- Covers each end of a carriage, meets the end bumpers, and is the target of an inductive home sensor. Heights are from the rail's back, widths from its middle.
- Carriage end: 89 mm wide, from 32.5 to 58.5 mm up; M3 threads 31 mm either side, 52 mm up. Open below: the skirts' inner faces are 41.5 mm out, the deck's underside 48 mm up, or 51 mm within 18 mm of the middle.
- Rail: top at 45 mm; 6 mm guide shafts reach out to 19.5 mm, centred 40 mm up; shoulders below them, 31 mm up, reach out to 22.5 mm. No contact.
- Bumpers: 9 mm across, 16.5 mm either side, 50 mm up.
- Two belt screws, 3.5 mm either side, 47.5 mm up, need a key from outside.
- Sensor: looks upward from 31.5 mm high, 25.5 mm out on one side. It needs steel about 1 mm above it, reaching some 13 mm inward from the carriage's end.
- Rollers start 35 mm up. Their axles' heads hang down to 32.5 mm, from 15.7 mm inward of the carriage's end.
- One part for both ends. 1,200 a year.

The sensor needs steel and the shape is flat, so this is 1.5 mm DC01, laser-cut, folded and painted.

The cut-out follows the rail with a 0.8 mm gap to its top and to the shafts. Two notches, 4 mm wide, let a key reach the belt screws.

The sensor's target is part of the plate: a foot folded inward, 13.5 mm long. Its underside is 32.5 mm up, 1 mm above the sensor, and its top at 34 mm stays 1 mm under the rollers. It spans from 20.3 to 40 mm out, so the sensor's place across isn't critical. There is a foot on both sides, which makes the plate symmetric, so it fits either end.

A 1.5 mm slit beside each fold keeps the bend from tearing the edge. The top edge stays 0.4 mm below the carriage's face, clear of anything bolted there.

The part in CadQuery (millimetres):

```python
"""Carriage end plate. y is its height; z = 0 lies on the carriage's end."""

from math import dist, sqrt
import cadquery as cq

CLEAR = {2.5: 2.9, 3: 3.4, 4: 4.5, 5: 5.5}
HEIGHT = 45
GUIDE_D = 6
GUIDE_X = 16.5
CARRIAGE_W = 89
TOOL_Z = 58.5
SKIRT_Z = 32.5
RELIEF_H = 0.4
END_PLATE_T = 1.5
END_PLATE_GAP = 0.8
END_PLATE_R = 1
END_SCREW_X = 31
END_SCREW_Z = 52
KEY_NOTCH_W = 4
FLAG_X, FLAG_L, FLAG_R = 40, 13.5, 1.5             # the end plate's feet, folded in under the rollers, are the home flag
FLAG_RELIEF = 1.5                                  # a slit beside each fold
FLAG_BEND_Z = SKIRT_Z + END_PLATE_T + FLAG_R
TENSION_X, TENSION_Z = 3.5, 47.5
SIDES = (-1, 1)


def both_halves(half):
    """A symmetric outline from its right half, which is listed from the bottom up."""
    return half + [(-x, y, r) for x, y, r in reversed(half)]


def outline(points):
    """A closed wire through corners (x, y, radius)."""
    face = cq.Face.makeFromWires(cq.Wire.makePolygon([cq.Vector(x, y, 0) for x, y, _ in points], close=True))
    for radius in sorted({p[2] for p in points} - {0}):
        face = face.fillet2D(radius, [v for v in face.Vertices() if any(p[2] == radius and dist(p[:2], (v.X, v.Y)) < 1e-6 for p in points)])
    return face.outerWire()


WIPE_X, WIPE_Z = GUIDE_X + GUIDE_D / 2 + END_PLATE_GAP, HEIGHT + END_PLATE_GAP


def end_plate_outline(foot_end):
    root, ear = FLAG_BEND_Z + FLAG_RELIEF, FLAG_X + FLAG_RELIEF
    return both_halves([
        (TENSION_X - KEY_NOTCH_W / 2, WIPE_Z, 0), (TENSION_X - KEY_NOTCH_W / 2, TENSION_Z + KEY_NOTCH_W / 2, 1.5),
        (TENSION_X + KEY_NOTCH_W / 2, TENSION_Z + KEY_NOTCH_W / 2, 1.5), (TENSION_X + KEY_NOTCH_W / 2, WIPE_Z, 0),
        (WIPE_X, WIPE_Z, 4), (WIPE_X, foot_end, 0), (FLAG_X, foot_end, 0), (FLAG_X, root, END_PLATE_R / 2), (ear, root, END_PLATE_R / 2),
        (ear, SKIRT_Z, END_PLATE_R), (CARRIAGE_W / 2, SKIRT_Z, END_PLATE_R), (CARRIAGE_W / 2, TOOL_Z - RELIEF_H, END_PLATE_R)])


plate = cq.Workplane("XY").add(outline(end_plate_outline(FLAG_BEND_Z))).toPending().extrude(END_PLATE_T)

# a foot: the quarter bend, then the straight flag
outer_r = FLAG_R + END_PLATE_T
foot = (
    cq.Workplane("YZ", origin=(WIPE_X, 0, 0))
    .moveTo(FLAG_BEND_Z, END_PLATE_T)
    .threePointArc(
        (FLAG_BEND_Z - outer_r * sqrt(0.5), -FLAG_R + outer_r * sqrt(0.5)),
        (SKIRT_Z, -FLAG_R),
    )
    .lineTo(SKIRT_Z, -FLAG_L)
    .lineTo(SKIRT_Z + END_PLATE_T, -FLAG_L)
    .lineTo(SKIRT_Z + END_PLATE_T, -FLAG_R)
    .threePointArc(
        (FLAG_BEND_Z - FLAG_R * sqrt(0.5), -FLAG_R + FLAG_R * sqrt(0.5)),
        (FLAG_BEND_Z, 0),
    )
    .close()
    .extrude(FLAG_X - WIPE_X)
)

result = (
    plate.union(foot)
    .union(foot.mirror("YZ"))
    .pushPoints([(s * END_SCREW_X, END_SCREW_Z) for s in SIDES])
    .circle(CLEAR[3] / 2)
    .cutBlind(END_PLATE_T)
)
```
